Focusing a microscope: a hand-turned steel pinion moves a slide up and down 50 mm through this toothed bar, which is fixed in the slide.

Pinion: module 0.5, 20 teeth, 20 degree pressure angle, 9 mm wide. Its axis is 13.5 mm from the floor of the slot that this part sits in.

The slot is 10.1 mm wide and runs the whole 81 mm of the slide. Opposite it, the fixed body has a channel 12 mm wide, whose bottom is 9.5 mm from the slot's floor.

Measured from the slide's lower end, the pinion works between 23 and 73 mm. M3 screws come through the slot's floor at 10 and 40 mm and reach 3.5 mm into this part. Other screws end flush in the floor at 61 and 73 mm.

Hand torque against the end of travel can reach 0.5 N m. No grease may drip on the work below. 60 a year.

Brass C360 against a steel pinion runs smoothly with hardly any grease, and it cuts cleanly at this small module. The bar and its teeth are milled.

The pinion's pitch radius is 5 mm, so the pitch line lies 13.5 − 5 = 8.5 mm from the back. With the tooth tips 0.5 mm above that, the bar is 9 mm high and clears the channel's bottom by 0.5. It is 10 mm wide, to fit the slot and cover the 9 mm pinion.

At 76 mm long, starting 3 mm above the slide's lower end, it reaches 6 mm past the pinion's upper working point and 20 below the lower one.

0.5 N m on a 5 mm radius is 100 N on the teeth, roughly 50 MPa at the root of one tooth. The gaps are cut slightly wide, for backlash.

Two M3 threads, 4.5 mm deep, enter from the back and stop well short of the teeth. The back stays plain over the other screws.

CAD program (build123d, mm):

```python
"""Rack. Its back is x = 0 and the teeth point to -x; z = 0 is its own lower end, 3 mm above the slide's."""

import math
from build123d import *

TAP_DRILL = {3: 2.5, 4: 3.3, 5: 4.2, 6: 5.0, 8: 6.8}
PITCH = {3: 0.5, 4: 0.7, 5: 0.8, 6: 1.0, 8: 1.25}
PINION_Z = 54
MODULE = 0.5
BACKLASH = 0.06
RACK_W = 10
RACK_H = 9
RACK_L = 76
RACK_Z = 3
RACK_SCREWS = (10, 40)
FOCUS_Z = -14
DOWN = (Align.CENTER, Align.CENTER, Align.MAX)
PX = (1, 0, 0)
PY = (0, 1, 0)
PZ = (0, 0, 1)


def facing(at, way, x=None):
    """A place whose z points along way."""
    return Location(Plane(origin=at, z_dir=way, x_dir=x or (PY if abs(way[0]) > 0.99 else PX if not way[0] else PZ)))


def on(way, *points):
    """Places on a face that looks along way."""
    return Locations(*[facing(p, way) for p in points])


def pair(span, at=0):
    return [at - span / 2, at + span / 2]


def block(x, y, z, mode=Mode.ADD):
    with Locations((sum(x) / 2, sum(y) / 2, sum(z) / 2)):
        Box(abs(x[1] - x[0]), abs(y[1] - y[0]), abs(z[1] - z[0]), mode=mode)


def drill(d, depth, lead=0):
    Cylinder(d / 2, depth, align=DOWN, mode=Mode.SUBTRACT)
    if lead:
        Cone(d / 2, d / 2 + lead, lead, align=DOWN, mode=Mode.SUBTRACT)


def tap(size, depth):
    """A blind thread, with the drilled hole below it."""
    drill(size, depth)
    drill(TAP_DRILL[size], depth + 2 * PITCH[size])


RACK_PHASE = (PINION_Z - FOCUS_Z - RACK_Z) % (math.pi * MODULE)  # a gap of the rack faces the pinion

pitch, line, slope = math.pi * MODULE, MODULE - RACK_H, math.tan(math.radians(20))
half = pitch / 4 + BACKLASH / 2
with BuildPart() as rack:
    block((-RACK_H, 0), pair(RACK_W), (0, RACK_L))
    with BuildSketch(Plane.XZ):
        with Locations(*[(line, RACK_PHASE + k * pitch) for k in range(-1, int(RACK_L / pitch) + 2)]):
            Polygon((-MODULE, -half - MODULE * slope), (1.25 * MODULE, 1.25 * MODULE * slope - half), (1.25 * MODULE, half - 1.25 * MODULE * slope), (-MODULE, half + MODULE * slope), align=None)
    extrude(amount=RACK_W, both=True, mode=Mode.SUBTRACT)
    with on(PX, *[(0, 0, z - RACK_Z) for z in RACK_SCREWS]):
        tap(3, 4.5)

result = rack.part
```
